Steel core for the foot of a large insect figure. Datum: the ankle, where the leg's line and the foot's line cross at 45°.

On the leg's side, the core sits in a sleeve with a 16.25 mm bore, from 64 to 34 mm before the ankle. On the foot's side, soft foam is cast round it. The foam's outside comes within 16 mm of the middle line at the slimmest place, and at least 7 mm of foam should cover the steel there. Two soft claws branch off 207 mm past the ankle; the core has to end before them, closed by a 3 mm disc so that no foam runs in.

A visitor may push the core's end with 200 N from any side, and it must not stay bent. 60 a year.

The sleeve's bore and the foam both point to 16 mm outside, which leaves 8 mm of cover at the slimmest place. A tube saves weight at the far end of a long leg, so I check how thin it may be.

The core ends 200 mm past the ankle, and the disc brings it to 203, short of the claws. From that end to the sleeve's mouth is 225 mm in a straight line, so the push gives 45 N m. With a 1.5 mm wall the section modulus is 227 mm³ and the stress 198 MPa. That is 0.84 of yield in S235 but 0.56 in S355, so it is S355.

One bend of 45° on a 40 mm radius, 2.5 times the diameter, makes the ankle. It begins 17 mm past the sleeve, so the sleeve sits wholly on straight tube.

CAD program (CadQuery, mm):

```python
"""Flat foot core."""

import math
import cadquery as cq

FOOT_CORE, FOOT_WALL, FOOT_BEND_R, FOOT_CORE_L, PLUG_L = 16, 1.5, 40, 200, 30
ANKLE = 34  # the foot begins this far before the ankle's corner, at a glued seam
FEET = {"Steep": 70, "Flat": 45}  # the bend at the ankle


def polar(radius, angle):
    return radius * math.cos(math.radians(angle)), radius * math.sin(math.radians(angle))


def foot_core_path(kind):
    """A line in the XZ plane, bent upward at the ankle."""
    angle = FEET[kind]
    tangent = FOOT_BEND_R * math.tan(math.radians(angle / 2))
    return (
        cq.Workplane("XZ")
        .moveTo(-ANKLE - PLUG_L, 0)
        .lineTo(-tangent, 0)
        .tangentArcPoint(polar(tangent, angle), relative=False)
        .lineTo(*polar(FOOT_CORE_L, angle))
    )


kind = "Flat"

result = (
    cq.Workplane("YZ", origin=(-ANKLE - PLUG_L, 0, 0))
    .circle(FOOT_CORE / 2)
    .circle(FOOT_CORE / 2 - FOOT_WALL)
    .sweep(foot_core_path(kind))
)
```
